This is the lower of a small quadcopter's two decks. Positions are in mm from its centre, nose towards −x.
- Four arm clamps, 41 × 28 and 40 tall, stand between the decks, centred 72 out on the diagonals. Each has M2.5 screws at ±17 along the diagonal and ±11 across it, and 2.8 mm pegs, 1.4 long, at ±17.
- Payload brackets need 4 mm holes at x ±14, y ±52.5 and ±78.5.
- A pack 50 wide hangs below on two 20 mm straps, centred at x ±32.
- Aerial boots snap into 3 mm holes at (0, ±72), with 2 mm under the barb.
- Pack and payload weigh 14 N. A hard landing puts 12 N m into one clamp, shared with the upper deck.
- The user must see which end is the nose.
- Keep it light. We stock no carbon-fibre sheet.
- 2,000 a year.

The clamps hold the two decks 42 mm apart at mid-thickness, so most of a 12 N m landing arrives as about 280 N along the plate. Away from its holes a flat 2 mm sheet takes that easily, and 2 mm is what the aerial boots grip. Phenolic laminate is light and does not conduct. Routing it needs no press tool at 2,000 a year.

The plate is 150 mm square. Its corners are cut 93 mm from the centre, just outside the clamps, which end at 92.5. Tabs widen it to 164 mm for the outer bracket bolts, leaving 1.5 mm outside those holes. A rounded point, about 4 mm long, marks the nose.

The straps pass through slots 24 × 3.5 mm at y ±26. A 42 mm hole in the middle, one of 25 and five of 20 save weight. They cost strength: I estimate 50 MPa in the webs beside the 20 mm holes in a hard landing, about what phenolic bears lastingly, so that needs a test.

The part in build123d (millimetres):

```python
"""Bottom plate."""

from build123d import *

ARM_ANGLES = (135, 225, 315, 45)
PLATE, PLATE_T = 150, 2
PLATE_CORNER, PLATE_CORNER_R = 93, 6  # the cut corners, from the centre
POINTER_L, POINTER_W, EDGE_R = 5, 11, 2
M2_5_HOLE = 2.7
PEG_HOLE = 3
EDGE_HOLE_Y = 72
TAB_L, TAB_SPAN = 36, 164
GEAR_HOLE, GEAR_HOLES = 4, ((14, 78.5), (14, 52.5))  # for payload brackets
CENTRE_D = 42
LIGHTENING_D, LIGHTENING = 20, (25, 63)
FRONT_HOLE_X, REAR_HOLE_D, REAR_HOLE_X = -60, 25, 57
SLOT_L, SLOT_W, SLOT_YS = 9, 3.5, (31, 49.5)
STRAP_X = 32
STRAP_Y = 26
STRAP_W = 20
STRAP_SLOT_L = STRAP_W + SLOT_W + 0.5
ROOT_R = 72
ROOT_SCREW_X, ROOT_SCREW_Y = 17, 11


def four(x, y):
    return [(x, y), (-x, y), (-x, -y), (x, -y)]


def turned(x, y, angle):
    return tuple(Vector(x, y).rotate(Axis.Z, angle))[:2]


def plate_outline(tabs):
    with BuildSketch() as plan:
        Rectangle(PLATE, PLATE)
        Rectangle(2 * PLATE_CORNER, 2 * PLATE_CORNER, rotation=45, mode=Mode.INTERSECT)
        fillet(plan.vertices(), PLATE_CORNER_R)
        Polygon((-PLATE / 2, POINTER_W / 2), (-PLATE / 2 - POINTER_L, 0), (-PLATE / 2, -POINTER_W / 2), align=None)
        fillet([v for v in plan.vertices() if EDGE_R < abs(v.Y) < POINTER_W], PLATE_CORNER_R)
        fillet(plan.vertices().sort_by(Axis.X)[0], EDGE_R)
        if tabs:
            Rectangle(TAB_L, TAB_SPAN)
            fillet([v for v in plan.vertices() if abs(abs(v.X) - TAB_L / 2) < 0.01], EDGE_R)
    return plan.sketch


def clamp_holes():
    """Each plate's drilled holes as (x, y, diameter): those of the four root clamps, and one in each side edge."""
    screws = [(*turned(ROOT_R + x, y, a), M2_5_HOLE) for a in ARM_ANGLES for x, y in four(ROOT_SCREW_X, ROOT_SCREW_Y)]
    pegs = [(*turned(ROOT_R + x, 0, a), PEG_HOLE) for a in ARM_ANGLES for x in (ROOT_SCREW_X, -ROOT_SCREW_X)]
    return screws + pegs + [(0, y, PEG_HOLE) for y in (EDGE_HOLE_Y, -EDGE_HOLE_Y)]


BOTTOM_DRILLED = clamp_holes() + [(*p, GEAR_HOLE) for hole in GEAR_HOLES for p in four(*hole)]
BOTTOM_ROUNDS = [(*p, LIGHTENING_D) for p in four(*LIGHTENING) + [(FRONT_HOLE_X, 0)]] + [(0, 0, CENTRE_D), (REAR_HOLE_X, 0, REAR_HOLE_D)]
BOTTOM_SLOTS = [(0, s * y, SLOT_L, 90) for y in SLOT_YS for s in (1, -1)] + [(*p, STRAP_SLOT_L, 0) for p in four(STRAP_X, STRAP_Y)]
tabs = True
holes = BOTTOM_DRILLED + BOTTOM_ROUNDS
slots = BOTTOM_SLOTS

with BuildPart() as sheet:
    with BuildSketch():
        add(plate_outline(tabs))
        for x, y, d in holes:
            with Locations((x, y)):
                Circle(d / 2, mode=Mode.SUBTRACT)
        for x, y, length, angle in slots:
            with Locations((x, y)):
                SlotOverall(length, SLOT_W, rotation=angle, mode=Mode.SUBTRACT)
    extrude(amount=PLATE_T)

result = sheet.part
```
